A prosthetic thumb's frame needs an upper pivot, 200 a year, that is fixed in the frame and turns 95° in a bracket above it. Taking the frame's top as zero, the frame has a 3 mm bore 4.4 mm deep, the aluminium bracket has a 4.5 mm bore from 2.0 to 6.5 mm, and a stop lug on the frame begins 3.7 mm from the axis. A push on the thumb's tip against the stop loads the bracket's bore with up to 600 N sideways.

The side load acts at the bracket's middle, 4.25 mm above the frame. On a bare 3 mm stub that would be 2.6 N m and over 900 MPa, so the pivot needs a foot. I give it a collar of 7 mm, the most that clears the lug, which sits down on the frame. The collar's rim takes the tilting, and the stub is left with a pull of about 600 × 4.25 / 3.5 = 730 N, or 100 MPa. The press fit, 0.02 mm oversize, must hold that pull; this has to be tested.

The journal is 4.44 mm thick and ends flush with the bracket's top. Bending at its foot is 600 × 2.45 / 8.6 = 170 MPa. The collar is 1.8 mm high and stays 0.2 mm below the bracket.

All diameters are turned in one chucking from stainless 303, so stub and journal share one axis.

The model, in build123d:

```python
"""Top pivot."""

import math
from build123d import *

RUN = 0.03
TIGHT = 0.02
FRAME_Z = (70.3, 106)
BRACKET_Z = (108, 112.5)
TOP_PIVOT_D = 3
TOP_JOURNAL_D = 4.5
TOP_COLLAR_D = 7
TOP_PIVOT_IN = 4


def figure(*corners):
    """A face with these corners; a third number rounds the corner."""
    points, ends, edges = [Vector(c[0], c[1]) for c in corners], [], []
    for k, (p, c) in enumerate(zip(points, corners)):
        a, b = (points[k - 1] - p).normalized(), (points[(k + 1) % len(points)] - p).normalized()
        if len(c) > 2:
            half = math.acos(a.dot(b)) / 2
            reach = c[2] / math.tan(half)
            ends.append((p + a * reach, p + (a + b).normalized() * c[2] * (1 / math.sin(half) - 1), p + b * reach))
        else:
            ends.append((p,))
    for here, after in zip(ends, ends[1:] + ends[:1]):
        if len(here) > 1:
            edges.append(Edge.make_three_point_arc(*here))
        if (after[0] - here[-1]).length > 1e-6:
            edges.append(Edge.make_line(here[-1], after[0]))
    return Face(Wire(edges))


def outline(*corners, mode=Mode.ADD):
    add(figure(*corners), mode=mode)


r, journal, collar, top = TOP_PIVOT_D / 2, TOP_JOURNAL_D / 2 - RUN, BRACKET_Z[0] - FRAME_Z[1] - 0.2, BRACKET_Z[1] - FRAME_Z[1]
with BuildPart() as pivot:
    with BuildSketch(Plane.XZ):
        outline((0, -TOP_PIVOT_IN), (r - 0.3, -TOP_PIVOT_IN), (r + TIGHT / 2, 0.3 - TOP_PIVOT_IN), (r + TIGHT / 2, 0), (TOP_COLLAR_D / 2, 0), (TOP_COLLAR_D / 2, collar),
                (journal, collar), (journal, top - 0.3), (journal - 0.3, top), (0, top))
    revolve(axis=Axis.Z)

result = pivot.part
```
